- Connects the output of a joint servo to the next body unit of a crawling robot.
- Measure from the joint's axis, and from the middle plane between the bracket's two bearing faces.
- Servo: driven horn and free idler at opposite ends of the axis, faces 49.2 mm apart, 26 mm across, each with eight M2.5 threads on a 22 mm circle. A shim of 0.3 to 0.7 mm goes on the idler.
- Servo case: 33.5 mm wide, reaching 13.75 mm one way from the axis and 44.75 mm the other. It swings ±110°. In the seven joints to body units, a 2 mm mounting plate lies on each of its sides.
- Next unit: flat face 32 mm from the axis, M2.5 threads at ±15.25 mm across and ±17 mm along the axis. One of the eight goes to a head with threads at ±9 and ±12 mm instead.
- Room along the axis: 34 mm each way.
- Torque: 10.6 N m at stall, through the horn only.
- Quantity: eight a year, used indoors.

A U of 2 mm 5052-H32, laser-cut and folded, reaches both ends of the servo with two bends. It is anodised black.

The arms stand 49.7 mm apart inside. That is 0.5 mm more than the servo, and the shim takes up the bend's error, so the bracket does not squeeze the output bearings.

At stall the arm sees 10,600 / 373 mm³ = 28 MPa beside its window. The web is weaker: 10,600 / 30.5 = 348 N bends it over the 8.9 mm between arm and screws, giving 130 to 260 MPa, depending on the fold's stiffness. Yield is about 190, so it must be tested.

On the head the web fails at stall: 10,600 / 18 = 589 N bends it over 13.9 mm, giving 340 to 680 MPa. So the designer of the controls is asked to hold that joint's servo to 2.5 N m, which gives 160 MPa at most. The head weighs about 0.1 kg, and holding it out sideways takes less than 0.2 N m. The servo must run in current-based position mode, as plain position mode ignores the current limit. The limit is set with a force gauge, to 25 N at 100 mm from the axis, before the joint is first driven with the head on.

Each arm is round about the axis at 14.5 mm radius and widens to 36 mm at the web. With the web's inner face 30 mm from the axis, its edge clears the mounting plate on the servo's side by about 3 mm at 110°. The web carries both hole patterns, so one part serves the body units and, with that limit, the head.

CAD program (build123d, mm):

```python
"""Joint bracket."""

from collections import namedtuple
from math import acos, cos, radians, sin
from build123d import *

PITCH_OF = {2: 0.4, 2.5: 0.45, 3: 0.5, 4: 0.7, 8: 2}
CLEAR = {2: 2.2, 2.5: 2.7, 3: 3.4}
CUTTER_R = 3.2  # inside corners of milled pockets
Area = namedtuple("Area", "x0 x1 y0 y1 r", defaults=[CUTTER_R])
Holes = namedtuple("Holes", "spots along d depth kind head", defaults=["clear", None])  # kind: clear, reamed, seat (reamed, blind), tapped or blind (tapped); head: (diameter, depth), depth 0 for a countersink
AHEAD = (1, 0, 0)
BOTH = (-1, 1)


def ring(diameter, angles, z):
    return [(diameter / 2 * cos(radians(a)), diameter / 2 * sin(radians(a)), z) for a in angles]


def drilled_depth(holes):
    return holes.depth + 4 * PITCH_OF[holes.d] if holes.kind == "blind" else holes.depth


Servo = namedtuple("Servo", "width length depth nose horn_d horn_out horn_t")
JOINT = Servo(33.5, 58.5, 44, 13.75, 26, 2.6, 4.6)  # Dynamixel X540 envelope
HORN_FACE = JOINT.depth / 2 + JOINT.horn_out
HORN_CIRCLE = 22
HORN_ANGLES = [22.5 + 45 * k for k in range(8)]
HORN_WINDOW = 16
SHIM_T = 0.5
BRACKET_T = 2
BRACKET_REACH = 32
BRACKET_HALF = 18
BRACKET_NOSE = 14.5
BRACKET_TAPER = 24
BRACKET_GAP = SHIM_T / 2  # each side; the bracket stands this far toward the idler, so that its other arm lies on the horn
BRACKET_WINDOW = Area(16.5, 24, -5, 5, 1.5)
BRACKET_MID = HORN_FACE + BRACKET_GAP + BRACKET_T / 2
BRACKET_PATH = [(-BRACKET_NOSE, -BRACKET_MID), (BRACKET_REACH - BRACKET_T / 2, -BRACKET_MID), (BRACKET_REACH - BRACKET_T / 2, BRACKET_MID), (-BRACKET_NOSE, BRACKET_MID)]
BRACKET_SPOTS = [(s * 15.25, t * 17) for s in BOTH for t in BOTH]
HEAD_SPOTS = [(s * 9, t * 12) for s in BOTH for t in BOTH]  # on these the web bears 2.5 N m, to which the head's servo is to be limited


def areas(*shapes):
    """A sketch of rounded rectangles."""
    with BuildSketch() as sketch:
        for a in shapes:
            with Locations(((a.x0 + a.x1) / 2, (a.y0 + a.y1) / 2)):
                RectangleRounded(a.x1 - a.x0, a.y1 - a.y0, a.r) if a.r else Rectangle(a.x1 - a.x0, a.y1 - a.y0)
    return sketch.sketch


def bent_section(path, thickness):
    """The section of sheet that is folded along a centre line, with an inside radius of one thickness."""
    with BuildSketch() as sketch:
        with BuildLine():
            FilletPolyline(*path, radius=1.5 * thickness)
        trace(line_width=thickness)
    return sketch.sketch


def drill(*patterns):
    """Cuts hole patterns into the part that is being built."""
    cut = dict(align=(Align.CENTER, Align.CENTER, Align.MAX), mode=Mode.SUBTRACT)
    for holes in patterns:
        with Locations(*[Plane(spot, z_dir=-Vector(holes.along)) for spot in holes.spots]):
            Cylinder(holes.d / 2, holes.depth, **cut)
            if holes.kind == "blind":
                Cylinder((holes.d - PITCH_OF[holes.d]) / 2, drilled_depth(holes), **cut)
            if holes.head and holes.head[1]:
                Cylinder(holes.head[0] / 2, holes.head[1], **cut)
            elif holes.head:
                Cone(holes.d / 2, holes.head[0] / 2, (holes.head[0] - holes.d) / 2, **cut)


def bracket_arm():
    """The outline of a bracket's arm: round about the horn, widening to the web."""
    touch = acos(BRACKET_NOSE / Vector(BRACKET_TAPER, BRACKET_HALF).length) + radians(Vector(BRACKET_TAPER, BRACKET_HALF).get_angle(Vector(1, 0)))
    x, y = BRACKET_NOSE * cos(touch), BRACKET_NOSE * sin(touch)
    with BuildSketch() as arm:
        with BuildLine():
            Polyline((x, -y), (BRACKET_TAPER, -BRACKET_HALF), (BRACKET_REACH, -BRACKET_HALF), (BRACKET_REACH, BRACKET_HALF), (BRACKET_TAPER, BRACKET_HALF), (x, y))
            ThreePointArc((x, y), (-BRACKET_NOSE, 0), (x, -y))
        make_face()
        Circle(HORN_WINDOW / 2, mode=Mode.SUBTRACT)
        add(areas(BRACKET_WINDOW), mode=Mode.SUBTRACT)
        with Locations(*ring(HORN_CIRCLE, HORN_ANGLES, 0)):
            Circle(CLEAR[2.5] / 2, mode=Mode.SUBTRACT)
    return arm.sketch


def web_holes(spots):
    return Holes([(BRACKET_REACH - BRACKET_T, y, z) for y, z in spots], AHEAD, CLEAR[2.5], BRACKET_T)


with BuildPart() as bracket:
    extrude(Plane.XZ * bent_section([(x - (x < 0), z) for x, z in BRACKET_PATH], BRACKET_T), BRACKET_HALF, both=True)
    extrude(bracket_arm(), BRACKET_MID + BRACKET_T, both=True, mode=Mode.INTERSECT)
    drill(web_holes(BRACKET_SPOTS + HEAD_SPOTS))

result = bracket.part
```
